A vertical steel rack slides through a cast gear housing, guided at the top and bottom faces. This part is the guide at one face.

- Datum: the housing's face, with a 25 mm bore on the rack's axis.
- The rack is 21.8 mm in diameter with a toothed flat at the rear. It is ground and moved by hand.
- A thin plate lies 2.5 mm beyond the face, with a 33 mm hole on the axis. It should keep the guide from coming out.
- At the end of the stroke a 30 mm flat metal face passes through that hole and lands on the guide, which stops the travel. Worst force: 9.9 kN.
- Side load toward the round front of the rack: 0.5 kN at work, 2.7 kN at worst.
- It is close to food, so grease on the rack should be kept to a minimum.
- Two in each machine, 6,000 a year.

Acetal slides on ground steel with hardly any grease, which matters on a bar that travels down over the meat. It also softens the landing at the end of the stroke.

The 30 mm face lands on the collar, which the housing backs only outside the 25 mm seat. That ring is about 216 mm², so 9.9 kN gives 46 MPa. Acetal yields at about 65 MPa, so that is high but bearable for an occasional push. The 2.7 kN side load on 21.8 × 22 mm is about 6 MPa.

A press fit in plastic closes the bore. The body is 25.1 mm for the 25 mm seat, and I allow 0.1 mm for this by turning the bore to 22.1 mm. About 0.2 mm of running play remains.

The 36 mm collar is wider than the plate's 33 mm hole, so the plate traps it even if the press fit relaxes. It is 2 mm thick, which leaves 0.5 mm under the plate. The bush is turned from rod.

The part in OpenSCAD (millimetres):

```openscad
// Rack bush. Its collar is shut in between the housing's face, at z = 0, and the thin plate.

$fn = 96;

// Rack bush
BORE = 22.1;
SEAT = 25;
LENGTH = 20;
COLLAR = 36;
THICK = 2;
PRESS = 0.1;  // the bore closes by 0.1 when pressed in
LEAD_IN = 0.5;

seat = (SEAT + PRESS) / 2;
bore = BORE / 2;
collar = COLLAR / 2;
end = -LENGTH;

// A solid of revolution about z from its (radius, z) outline.
module turned(points) {
    rotate_extrude() polygon(points);
}

turned([
    [bore, end],
    [seat - LEAD_IN, end],
    [seat, end + 2 * LEAD_IN],
    [seat, 0],
    [collar, 0],
    [collar, THICK],
    [bore, THICK]
]);
```
